A toy kitchen carries a teaching clock whose two hands a child sets by finger. The dial is the face behind them. Positions are from its centre.

- It is fixed to the front of a flat 12 mm board, which reaches 34 mm above the centre and can be drilled from behind. A shelf juts forward 62 mm below the centre.
- One M4 screw through the centre holds the hands. Its clamping force arrives through an 8 mm sleeve on a steel washer, 12 mm across and 1 mm thick.
- On that washer lies a 12 mm felt washer, squeezed to 2 mm by the hour hand. The hand's back should run 1 mm off the dial.
- The longer hand reaches 48 mm.
- The twelve hours must be marked for good.
- Turning the hands drags on the dial with up to 0.1 N m.
- 20,000 a year.

The hands reach 48 mm and the shelf is 62 mm away, so a disc of 120 mm frames the hands and just clears the shelf. It is routed from 12 mm MDF and painted, with both rims rounded by 1.5 mm.

The centre stack sets the one critical depth. Washer and squeezed felt are 3 mm thick together, and the hand should run 1 mm off the face, so the washer sits in a recess 2 mm deep and 12.5 mm across. The steel washer also spreads the sleeve's load, which would otherwise dig into the MDF. The screw passes through a 4.5 mm hole.

Two screws from behind enter 2.5 mm pilots, 32 mm either side of the centre. They stop the dial from turning: 0.1 N m over 64 mm is under 2 N each. The pilots are 9 mm deep and leave 3 mm of board in front.

Twelve ticks, 1 mm deep, lie about 37 to 45 mm from the centre.

The part in FreeCAD (millimetres):

```python
"""Clock dial."""

import FreeCAD as App
import Part
from FreeCAD import Vector

T = 12
EDGE_R = 1.5  # on the edges that a child meets
TICK_W, TICK_DEEP = 1.5, 1
CLOCK_D = 120
CLOCK_SEAT_D = 12.5
CLOCK_SEAT = 2
SCREW_L, PILOT_D = 19, 2.5
DIAL_PAIR = 32  # from their middle
CLOCK_HOLE = 4.5
TICK_INNER, TICK_OUTER = 38, 44

dial = Part.makeCylinder(CLOCK_D / 2, T)
rims = [e for e in dial.Edges if isinstance(e.Curve, Part.Circle)]
dial = dial.makeFillet(EDGE_R, rims)

# hour ticks
r = TICK_W / 2
z = T - TICK_DEEP
a = Vector(TICK_INNER, -r, z)
b = Vector(TICK_OUTER, -r, z)
c = Vector(TICK_OUTER, r, z)
d = Vector(TICK_INNER, r, z)
outline = Part.Wire([
    Part.LineSegment(a, b).toShape(),
    Part.Arc(b, Vector(TICK_OUTER + r, 0, z), c).toShape(),
    Part.LineSegment(c, d).toShape(),
    Part.Arc(d, Vector(TICK_INNER - r, 0, z), a).toShape(),
])
tick = Part.Face(outline).extrude(Vector(0, 0, TICK_DEEP))
for i in range(12):
    dial = dial.cut(tick.rotated(Vector(0, 0, 0), Vector(0, 0, 1), i * 30))

# hole for the hands' screw, with the steel washer's seat in the front
dial = dial.cut(Part.makeCylinder(CLOCK_HOLE / 2, T))
dial = dial.cut(
    Part.makeCylinder(CLOCK_SEAT_D / 2, CLOCK_SEAT, Vector(0, 0, T - CLOCK_SEAT))
)

# pilot holes in the back, for the screws through the board behind
for x in (-DIAL_PAIR, DIAL_PAIR):
    dial = dial.cut(
        Part.makeCylinder(PILOT_D / 2, SCREW_L - T + 2, Vector(x, 0, 0))
    )

result = dial
Part.show(result)
```
